- Closes the back of a duct robot's body and takes every pull on it. Sizes from the duct floor (z), the middle (x) and the body's rear face.
- The body's box is 194 wide, from z = 28 to 106, and ends 3 mm before the rear face. Its side lips stop 24.3 mm before that face. Behind them the side walls end at z = 103, and at z = 100 in the last 6 mm before the face, so that the wall's flange can lie over them.
- Deck covers seal on z = 106, with M4 screws at x = ±67, 15 mm from the rear face.
- Two upright plates, outer faces at x = ±25.5, rise through the deck here. They stand on a suction duct, which ends here with its top at z = 100.
- Hose spigot: 48 mm pilot at x = 0, z = 72.5, snatched with 100 N.
- Tow eye M6 at x = -64, z = 51, hauled with 300 N.
- Tether socket M25 at x = -64, z = 78. Camera M16 at x = 64, z = 78.
- Needed: 200 a year, for dusty ducts.

The 300 N on the tow eye decides the thickness. It pulls square to the sheet at one M6 hole, and bending stress falls with the square of the thickness. I take 3 mm S235, which sees a quarter of the stress of a 1.5 mm wall.

The blank is laser-cut with all its openings and bent once. The flange is 24 mm deep with its top at z = 106, so it fills the gap that the side lips leave and continues the seat of the covers' seal. It carries two clinched M4 nuts.

A notch 51 mm wide, down to z = 100, splits the flange. The two upright plates rise through it, and the suction duct's top meets its lower edge. The openings have little play: 48.2 mm for the spigot's pilot, 25.3 for the socket, 16.3 for the camera and 6.6 for the eye. Coating follows once the wall is welded to the body.

The part in CadQuery (millimetres):

```python
"""Rear wall, drawn turned half round about z: its outer face lies at y = 0, the flange runs into the body along +y, and x has the opposite sign to the brief's. z is the brief's."""

import cadquery as cq

SHEET, PLATE = 1.5, 2  # all sheet is bent with an inside radius of one thickness
CLEAR = {3: 3.4, 4: 4.5, 5: 5.5, 6: 6.6, 8: 8.4}
CLINCH_HOLE = {3: 4.2, 4: 5.4, 8: 10.5}
SIDES = (-1, 1)
BODY_W = 194
RIM_Z = 106
DECK_Z = 110
FLOOR_Z = 28  # the smooth belly clears the 25 of a 30 degree crest between the axles
REAR_T = 3  # the rear wall tows hose and tether
SIDE_X = BODY_W / 2
END_FLANGE = 24
CHANNEL_W = 47
CHANNEL_X = CHANNEL_W / 2
END_SCREW = (67, 15)
PLENUM_Z = RIM_Z - 2 * REAR_T
SPIGOT_Z = 72.5
SPIGOT_PILOT = 48
TOW_EYE_AT = (-64, 51)  # takes the cable grip of the tether and the line that hauls the robot out
SOCKET_AT = (-64, 78)
SOCKET_D = 25
REAR_CAMERA_AT = (64, 78)
REAR_CAMERA_D = 16

openings = [(SPIGOT_PILOT + 0.2, 0, SPIGOT_Z), (SOCKET_D + 0.3, *SOCKET_AT), (REAR_CAMERA_D + 0.3, *REAR_CAMERA_AT), (CLEAR[6], *TOW_EYE_AT)]

notch = (
    cq.Workplane("XY", origin=(0, 0, PLENUM_Z))
    .box(2 * (CHANNEL_X + PLATE), END_FLANGE, DECK_Z - PLENUM_Z, centered=(True, False, False))
)

wall = (
    cq.Workplane("YZ")
    .polyline([
        (END_FLANGE, RIM_Z),
        (0, RIM_Z),
        (0, FLOOR_Z),
        (REAR_T, FLOOR_Z),
        (REAR_T, RIM_Z - REAR_T),
        (END_FLANGE, RIM_Z - REAR_T),
    ])
    .close()
    .extrude(SIDE_X, both=True)
    .edges(cq.selectors.NearestToPointSelector((0, REAR_T, RIM_Z - REAR_T)))
    .fillet(REAR_T)
    .edges(cq.selectors.NearestToPointSelector((0, 0, RIM_Z)))
    .fillet(2 * REAR_T)
    .edges("|Y and <Z")
    .fillet(2 * SHEET)
    .cut(notch)
    .copyWorkplane(cq.Workplane("XY", origin=(0, 0, RIM_Z)))
    .pushPoints([(s * END_SCREW[0], END_SCREW[1]) for s in SIDES])
    .circle(CLINCH_HOLE[4] / 2)
    .cutBlind(-REAR_T)
)

for d, x, z in openings:
    wall = wall.copyWorkplane(cq.Workplane("XZ")).moveTo(-x, z).circle(d / 2).cutBlind(-REAR_T)

result = wall
```
